On top of a drone's hub, a low housing shelters the flight controller. This is its back wall, through which cables leave under an overhanging tray. 150 a year are needed, without tooling.

Datum: the middle of the wall's lower edge.
- It stands on a 2.5 mm plate; a 2 mm tray lies 40 mm above.
- Both have slots 20.1 × 1.7 mm, centred 32 mm to each side.
- The tray is screwed to posts and must lift off, so the wall carries none of its load.
- The neighbouring panels' nearest edges are 116.1 mm apart.
- Battery, aerial and USB leads pass with their plugs on: at least 45 × 15 mm clear.
- Outdoors, −20 to 50 °C.

With no load to carry, the wall can be thin. I rout it from 1.5 mm phenolic laminate, which leaves 0.2 mm in the slots for epoxy. It is glued only along its lower edge; the upper tabs just locate the tray, which can still be lifted off.

The panel is 116 × 40 mm and fills the space between its neighbours. Two tabs, 16 mm wide, stand 2 mm out of each long edge. They end level with the tray's top and 0.5 mm short of the lower plate's far face. Their roots have 1.2 mm radii, for which the slots are long enough, and their tips are chamfered to find the slots.

The port is 50 × 18 mm, with 6 mm corners so that leads do not lie on a sharp notch. Centred in the height, it leaves 11 mm of wall above and below.

CAD program (build123d, mm):

```python
"""Bay port wall."""

from build123d import *

PANEL_T = 1.5
TAB_L = 16
TAB_BLEND = 1.2
TAB_LEAD = 0.6
TRAY_T = 2
TRAY_H = 40
TRAY_CORNER = 6
BAY_LONG = 116
BAY_TABS = (-32, 32)
BAY_PORT = (50, 18)  # in the back wall, under the tray's eaves, for battery, aerial and USB leads


def panel_sketch(length, height, tabs, below, above):
    """A wall that stands on y = 0, with tabs that reach so far into the plates below and above."""
    with BuildSketch() as panel:
        Rectangle(length, height, align=(Align.CENTER, Align.MIN))
        with Locations(*[(x, -below) for x in tabs]):
            Rectangle(TAB_L, below + height + above, align=(Align.CENTER, Align.MIN))
        fillet([v for v in panel.vertices() if abs(v.X) < length / 2 - 0.01 and -0.01 < v.Y < height + 0.01], TAB_BLEND)
        corners = panel.vertices().group_by(Axis.Y)
        chamfer(corners[0] + corners[-1], TAB_LEAD)
    return panel.sketch


with BuildPart() as wall:
    with BuildSketch():
        add(panel_sketch(BAY_LONG, TRAY_H, BAY_TABS, TRAY_T, TRAY_T))
        with Locations((0, TRAY_H / 2)):
            RectangleRounded(*BAY_PORT, TRAY_CORNER, mode=Mode.SUBTRACT)
    extrude(amount=PANEL_T)

result = wall.part
```
